Pressing this finger piece frees a spring latch, so that a drive pod can be moved along its curved track. With x toward the knee from the track's mid-plane, y across and z up from the pod's mounting plate, it fixes to a 5 mm steel blade centred on y = 0, with M3 threads at x = 29 and 35, z = 24, which pivots at x = 10.5, z = 28 and must turn 21 degrees against a spring force that grows from 3 to 8 N, 13.5 mm from the pivot. The finger presses toward the plate at the pod's near side, ahead of the track; in the way are the track (x = ±11, outer radius 109 about z = 114), the carriage (y = ±23 up to x = 24), a spring block (y = ±6.5 up to x = 34, z = 4 to 19.5) and the pod, 64 mm wide with its roof at z = 3.5. Yearly need: 300.

The blade is behind the track and the finger in front of it, so the lever has to go round. From the blade it drops beside the spring block, 1.5 mm clear, runs outward 1 mm above the pod's roof, then forward past the track's outer face as a bar 8 mm thick.

The bar stands 42 mm from the middle, 10 mm outside the pod, so it can swing down beside it. Its nose is at x = -26, 36.5 mm from the pivot. The spring's 3 N at 13.5 mm then needs only about 1.1 N to start moving, and some 4 N at the end.

Such small forces suit acetal, which is smooth to the finger and mills well from block. Two M3 screws go through 11.5 mm of it into the blade; two, so that it cannot turn on the steel. The outer edges have a 3 mm radius for the finger.

CAD program (CadQuery, mm):

```python
"""Latch lever. It reaches round the track's knee edge, and forward beside the pod."""

import cadquery as cq

CLEAR = {3: 3.4, 4: 4.5, 5: 5.5}  # ISO 273 medium
SPRING_BLOCK_Z = (4, 19.5)
LATCH_T = 5
SIDE_LEVER_X, SIDE_LEVER_Y, SIDE_LEVER_Z, SIDE_LEVER_EDGE = (-26, 39), (-50, -42), (4.5, 13), 3
UPRIGHT_X, UPRIGHT_Y, UPRIGHT_TOP, LATCH_SCREW_X, LATCH_SCREW_Z = 25, (-14, -8), 29, (29, 35), 24


def block(x0, x1, y0, y1, z0, z1):
    return cq.Workplane("XY", origin=(x0, y0, z0)).box(x1 - x0, y1 - y0, z1 - z0, centered=False)


(nose, end), (low, high), r = SIDE_LEVER_X, SIDE_LEVER_Z, SIDE_LEVER_EDGE + 1

lever = (
    block(nose, end, *SIDE_LEVER_Y, low, high)
    .edges("|Y").fillet(r)
    .faces("<Y").edges().fillet(SIDE_LEVER_EDGE)
)
arm = (
    block(UPRIGHT_X, end, SIDE_LEVER_Y[1], UPRIGHT_Y[0], low, high)
    .edges("|Y and (<Z or >X)").fillet(r)
)
upright = block(UPRIGHT_X, end, *UPRIGHT_Y, low, UPRIGHT_TOP).edges("|Y").fillet(r)
pad = (
    block(UPRIGHT_X, end, UPRIGHT_Y[1], -LATCH_T / 2, SPRING_BLOCK_Z[1] + 0.5, UPRIGHT_TOP)
    .edges("|Y and <Z").fillet(2)
    .edges("|Y and >Z").fillet(r)
)
screw_holes = (
    cq.Workplane("XZ", origin=(0, -LATCH_T / 2, 0))
    .pushPoints([(x, LATCH_SCREW_Z) for x in LATCH_SCREW_X])
    .circle(CLEAR[3] / 2)
    .extrude(-UPRIGHT_Y[0] - LATCH_T / 2)
)

result = lever.union(arm).union(upright).union(pad).cut(screw_holes)
```
